A robot's camera looks out through a flat pane, and gas behind the pane pushes it outward. One bar along each long edge holds it in.

Measured from the housing's face (z = 0) and from the pane's edge:
- Pane: 269 long, 126.5 wide, 8 thick, resting on an O-ring in the face.
- The gas acts on 246 × 111.5 mm at up to 2.5 bar; each bar takes half.
- A hard rubber strip, 4 wide and 1.5 thick, lies between bar and pane and should be squeezed to 1.2.
- The housing has nine M3 threads at 30 mm pitch, on a line 5 mm outside the pane's edge.
- A cover leaves 11.2 mm of height, and 5 mm behind the screw line.
- No more than 6 mm of the pane's edge may be hidden.
- Immersed in oil. Forty bars a year.

Half of 0.25 × 246 × 111.5 is 3.4 kN, so this is a clamp first and a frame second. The section is an inverted L: a foot 9 mm wide that stands on the housing, and a lip 5 mm long, 4.5 mm of it over the pane, with its underside at 9.2 mm. Because the foot bottoms on metal, the strip is squeezed by 0.3 mm however hard the screws are pulled, and the glass feels only that squeeze.

The lip is 1.8 mm thick, all that the height allows under an 11 mm top. The pane pushes at 14 N/mm, 3 mm from its root: 6 × 14 × 3 / 1.8² = 78 MPa, against 276 for 6061-T6.

The foot tips about its rear edge, which raises each screw's 380 N to about 1 kN, still under half of a stainless M3's proof load. Countersunk heads keep the top flush. The bar is milled from stock to the pane's length.

The model, in CadQuery:

```python
"""Window bar. Lies along x; its foot stands on z = 0 about the screws, and its lip reaches over the glass at -y."""

import cadquery as cq

CLEAR = {3: 3.4, 4: 4.5, 5: 5.5, 6: 6.6, 10: 11}
SINK = 2.24  # head of an ISO 10642 screw, in diameters
GLASS_T = 8
GLASS_W = 269
BAR_FOOT, BAR_LIP, BAR_OVER = 9, 5, 3
BAR_SCREW_X = range(-120, 121, 30)  # they hold the glass against the fill
GLAZING_GAP = 1.2

half, top, under = BAR_FOOT / 2, GLASS_T + BAR_OVER, GLASS_T + GLAZING_GAP
bar = (
    cq.Workplane("YZ")
    .workplane(offset=-GLASS_W / 2)
    .polyline([(half, 0), (half, top), (-half - BAR_LIP, top), (-half - BAR_LIP, under), (-half, under), (-half, 0)])
    .close()
    .extrude(GLASS_W)
    .faces(">Z")
    .workplane(origin=(0, 0, top))
    .pushPoints([(x, 0) for x in BAR_SCREW_X])
    .cskHole(CLEAR[3], SINK * 3, 90)
)

result = bar
```
